On the 1 mm aluminium belly of a drone, this part takes 17 W from a speed controller into the skin and ties down the internals, the feet and a 1.5 kg payload; twenty a year. From its centre, x forward, the controller needs M3 threads on a 30.5 mm square at x = 30 and cools through a 44 x 24 mm pad there, a power board needs M3 threads on 46 x 50 mm at x = -45, four posts on 110 x 76 mm are screwed down from beneath with M3, and feet or payload use M4 threads on 132 x 74 mm. Two capacitors, 16 mm across and 30 mm long, lie crosswise at x = -7.5 from y = ±12 outward and reach down to 1.4 mm above the skin, a 17 mm buzzer sits on the skin at (-38, 41), and everything goes in through a 152 x 89 mm opening.

One plate does both jobs. It is 6061-T6, which conducts heat well and holds threads, and 6 mm thick, so the M4 threads are one and a half diameters deep. It is laser cut, then drilled and tapped.

At 146 x 86 mm it passes the opening with 3 mm at each end and 1.5 mm a side. A full rectangle would weigh about 200 g; this outline weighs about 110 g, because metal stays only where something needs it. A 24 mm beam at each end, notched in the middle, carries the posts and feet. A 22 mm spine joins them.

Under the controller a slab of 56 x 44 mm spreads the heat to more than twice the pad's area. It lies on conducting paste, pulled down by four M3 screws through the skin. A 10 mm crossbar takes two of the power board's screws. Between bar and slab a 19 mm gap lets the capacitors sink below the plate's top, and the buzzer has the next gap.

CAD program (CadQuery, mm):

```python
"""Heat spreader. It lies on heat-conducting paste, and also takes the posts' and the feet's loads."""

import cadquery as cq

CORNERS = [(1, -1), (-1, -1), (-1, 1), (1, 1)]  # signs of x and y at a rectangle's corners
M3_HOLE = 3.4
FOOT_GRID = (132, 74)
STACK_GRID = 30.5  # standard face: 30.5 mm square pattern for M3
ESC_X = 30
SPREADER, SPREADER_T, SPREADER_R, SPREADER_SCREWS = (146, 86), 6, 7, (44, 34)
SPREADER_BEAM, SPREADER_NOTCH = 24, (12, 38)  # a beam at each end carries two posts and two feet
SPREADER_SLAB, SPREADER_SPINE, SPREADER_BAR, SPREADER_BLEND = (56, 44), 22, (10, 60), 2
BOARD_X = -45
BOARD_HOLES = (46, 50)
POSTS = (110, 76)


def grid(spacing, x=0):
    """The four corners of a rectangle about (x, 0)."""
    return [(x + sx * spacing[0] / 2, sy * spacing[1] / 2) for sx, sy in CORNERS]


SKIN_SCREWS = grid(SPREADER_SCREWS, ESC_X)
STAGE_SCREWS = grid((STACK_GRID, STACK_GRID), ESC_X) + grid(BOARD_HOLES, BOARD_X)


def is_outer_corner(edge):
    center = edge.Center()
    return abs(center.x) > SPREADER[0] / 2 - 1 and abs(center.y) > SPREADER[1] / 2 - 1


def spreader_blank():
    length, width = SPREADER
    blank = (
        cq.Workplane("XY")
        .rect(length, SPREADER_SPINE)
        .extrude(SPREADER_T)
        .rarray(length - SPREADER_BEAM, 1, 2, 1)
        .rect(SPREADER_BEAM, width)
        .extrude(SPREADER_T)
        .pushPoints([(ESC_X, 0)])
        .rect(*SPREADER_SLAB)
        .extrude(SPREADER_T)
        .pushPoints([(BOARD_X + BOARD_HOLES[0] / 2, 0)])
        .rect(*SPREADER_BAR)
        .extrude(SPREADER_T)
        .rarray(length - SPREADER_NOTCH[0], 1, 2, 1)
        .rect(*SPREADER_NOTCH)
        .cutBlind(SPREADER_T)
    )
    blank = blank.edges("|Z").filter(lambda e: not is_outer_corner(e)).fillet(SPREADER_BLEND)
    return blank.edges("|Z").filter(is_outer_corner).fillet(SPREADER_R)


result = (
    spreader_blank()
    .pushPoints(SKIN_SCREWS + STAGE_SCREWS)
    .circle(1.5)  # tapped M3
    .cutBlind(SPREADER_T)
    .pushPoints(grid(FOOT_GRID))
    .circle(2)  # tapped M4
    .cutBlind(SPREADER_T)
    .pushPoints(grid(POSTS))
    .circle(M3_HOLE / 2)
    .cutBlind(SPREADER_T)
)
```
